- Job: hangs a sprung anti-tip roller under a steel cross tube at the nose of a floor-cleaning robot.
- Datum: the tube's front lower edge, at mid-width. The tube is 20 × 20, of mild steel, and runs crosswise.
- The roller unit has a flat plate 46 wide, standing upright in the plane of the tube's front face, from 4 to 54 below the datum. It has four holes for M5 at 16 either side of the middle, 14 and 44 down.
- The roller's axis is 15.5 in front of that plane. Its spring pushes up with 105 N at most.
- Room: a lifting deck moves behind, up to 26 behind the plane, and below, up to 71 under the datum.
- The roller unit is changed from the front, with one tool.
- Wet floor, detergent splashes. 2,000 a year.

The load is small: 105 N acting 25.5 mm ahead of the tube's centre is 2.7 N m. What counts is a flat face for the roller unit and a good length of weld on the tube. I bend a channel from 2.5 mm mild steel, 62 wide and 56 high, with its web flush with the tube's front. Its flanges run back 20 mm, the full depth of the tube, so the upper edge can be welded along three sides. They also stiffen the web fore and aft, and stop 6 short of the moving deck.

Four 6.4 mm holes take M5 clinch nuts, so nobody has to hold a nut behind the web. Laser cutting and two bends need no tooling of their own. Mild steel welds readily to the tube, and zinc plating follows the welding so that it covers the seams too.

The model, in OpenSCAD:

```openscad
// Nose post. x runs crosswise, y forward and z up from the floor; the brief's datum lies at (0, 218, 174).

$fn = 96;
eps = 0.01;

SHEET = 2.5;
CLINCH_HOLE = 6.4;  // M5
NOSE_Y = 218;
NOSE_Z = 184;
NOSE_TUBE = 20;
NOSE_POST = [31, 118];  // half width, foot
STRUT_SCREWS = [for (x = [-16, 16], z = [130, 160]) [x, z]];

half = NOSE_POST[0];
foot = NOSE_POST[1];
rear = NOSE_Y - NOSE_TUBE;
top = NOSE_Z - NOSE_TUBE / 2;

// A rectangle from back to front, with its two front corners rounded.
module outline(half, back, front, r) {
    hull() {
        for (side = [-1, 1])
            translate([side * (half - r), front - r])
                circle(r);
        translate([-half, back])
            square([2 * half, front - r - back]);
    }
}

// Sheet bent square, with an inside radius of one thickness.
module folded(half, rear, front, thickness, height) {
    linear_extrude(height)
        difference() {
            outline(half, rear, front, 2 * thickness);
            outline(half - thickness, rear - eps, front - thickness, thickness);
        }
}

difference() {
    translate([0, 0, foot])
        folded(half, rear, NOSE_Y, SHEET, top - foot);
    for (p = STRUT_SCREWS)
        translate([p[0], NOSE_Y + eps, p[1]])
            rotate([90, 0, 0])
                cylinder(d = CLINCH_HOLE, h = SHEET + 2 * eps);
}
```
